- Closes half of the flat box under a turning platform, so that grease and wear stay below. A second piece, turned by 180°, closes the other half.
- Datum: the turning axis and the top of the box walls.
- Walls: outer faces at x 129 and y ±75, 6 mm thick, with M3 threads at (88, ±72) and (126, ±44).
- A turntable 101 mm across rises through the middle and must not be touched.
- The platform turns 5.5 mm above the walls. At rest it reaches 80.5 mm along x and 85 mm along y. The cover must come off for service with the platform in place.
- A sensor flag sweeps 3 mm below the top of the walls.
- It carries no load but its own weight. Clean room, wiped with alcohol.
- 80 a year.

A one-piece cover would be trapped: the platform is wider than the cover's round hole and stays on during service. So the cover is split across the turning axis, and each half slides out sideways. The holes lie alike at both ends of the box, so one part serves twice.

The piece is flat and carries only itself. I laser-cut it from 1.5 mm 5052 sheet and anodise it black. Its top then lies 4 mm below the turning platform. The two screws at x 88 lie just outside the platform's edge at rest, where a driver reaches them.

The round cut-out has a radius of 51.5 mm, 1 mm clear of the turntable. The straight edge stops 0.15 mm short of the middle, so the halves meet with a 0.3 mm seam. A 0.6 mm bevel takes the laser's burr off the lower outline. The burr under the four holes would hold the sheet off the walls, so their lower rims are broken by 0.2 mm before anodising. The upper edges, where the wipe runs, would snag it if they were left sharp, and are broken by the same 0.2 mm.

CAD program (CadQuery, mm):

```python
"""Cover half. The half at +x; it slides out from under the platform."""

import math

import cadquery as cq

BASE_W = 150
BOX_L = 258
WALL_T = 6
SIDE_Y, END_X = (BASE_W - WALL_T) / 2, (BOX_L - WALL_T) / 2
SIDE_SCREW_X = 88
END_SCREW_Y = 44
COVER_T, COVER_BEVEL, COVER_SEAM, COVER_GAP, COVER_HOLE = 1.5, 0.6, 0.3, 1, 3.6
COVER_BREAK = 0.2  # on the upper edges and the holes' lower rims
TABLE_D = 101


def four(x, y):
    return [(-x, -y), (x, -y), (x, y), (-x, y)]


END_SCREWS = four(END_X, END_SCREW_Y)
COVER_SCREWS = four(SIDE_SCREW_X, SIDE_Y) + END_SCREWS

seam_x = COVER_SEAM / 2
bite_r = TABLE_D / 2 + COVER_GAP
bite_y = math.sqrt(bite_r**2 - seam_x**2)

cover = (
    cq.Workplane("XY")
    .moveTo(seam_x, -BASE_W / 2)
    .lineTo(BOX_L / 2, -BASE_W / 2)
    .lineTo(BOX_L / 2, BASE_W / 2)
    .lineTo(seam_x, BASE_W / 2)
    .lineTo(seam_x, bite_y)
    .threePointArc((bite_r, 0), (seam_x, -bite_y))
    .close()
    .extrude(COVER_T)
    .faces("<Z")
    .edges()
    .chamfer(COVER_BEVEL)
    .faces(">Z")
    .workplane(origin=(0, 0, 0))
    .pushPoints([(x, y) for x, y in COVER_SCREWS if x > 0])
    .hole(COVER_HOLE)
    .faces(">Z")
    .edges()
    .chamfer(COVER_BREAK)
    .faces("<Z")
    .edges(cq.selectors.RadiusNthSelector(0))  # the holes, not the round cut-out
    .chamfer(COVER_BREAK)
)

result = cover
```
